Your part is the carrier for the friction lining in a motor's holding brake. It takes 28 N m from the lining to a hub on the shaft, and slides along that hub by a few tenths of a millimetre each time the brake opens or closes.

From the shaft's axis: the hub is a square of 54 mm across flats whose corners are turned to 64 mm diameter. The lining is a ring from 80 to 97 mm, 2 mm thick on each face, hot-pressed straight onto the part without glue. It must not shear off. The brake is dry, runs at up to about 120 °C and holds a stopped shaft. We need 3,000 a year.

A flat ring does this job, so I cut it by laser from 2 mm C45 sheet. At 3,000 a year that saves a blanking die.

The outside is 97 mm, level with the lining. The square hole is broached, since it has to slide: 54.2 mm across flats gives 0.2 mm of play, and corners on a 64.8 mm circle stay clear of the hub's. Under 28 N m each flat bears on half its length, 17 mm, with a mean lever of about 11.5 mm. That is 610 N on 34 mm², or about 35 MPa at the corners, which C45 bears without wearing a step.

Twelve holes of 4 mm lie on the lining's mean circle, 88.5 mm. The compound flows through them when it is pressed and keys both faces together, with 2.25 mm of lining left on each side of a hole. The disc is tumbled to take the burr off, and blackened against rust.

The part in CadQuery (millimetres):

```python
"""Brake disc. Stock is what the broach takes out of the square."""

import cadquery as cq

LINING_ID = 80
LINING_OD = 97
DISC_T = 2
DISC_HOLES, DISC_HOLE = 12, 4  # the lining is pressed onto both faces of the disc, and keyed through these
HUB_D = 64
HUB_FLATS = 54
HUB_PLAY = 0.2
stock = 0.0

across = HUB_FLATS + HUB_PLAY - 2 * stock
# slides on the hub's square
bore = (
    cq.Workplane("XY")
    .rect(across, across)
    .extrude(DISC_T)
    .rotate((0, 0, 0), (0, 0, 1), 45)
    .intersect(cq.Workplane("XY").circle(HUB_D / 2 + 2 * HUB_PLAY - stock).extrude(DISC_T))
)
disc = (
    cq.Workplane("XY")
    .circle(LINING_OD / 2)
    .extrude(DISC_T)
    .cut(bore)
    .faces(">Z")
    .workplane(origin=(0, 0, DISC_T))
    .polarArray((LINING_ID + LINING_OD) / 4, 0, 360, DISC_HOLES)
    .hole(DISC_HOLE)
)

result = disc
```
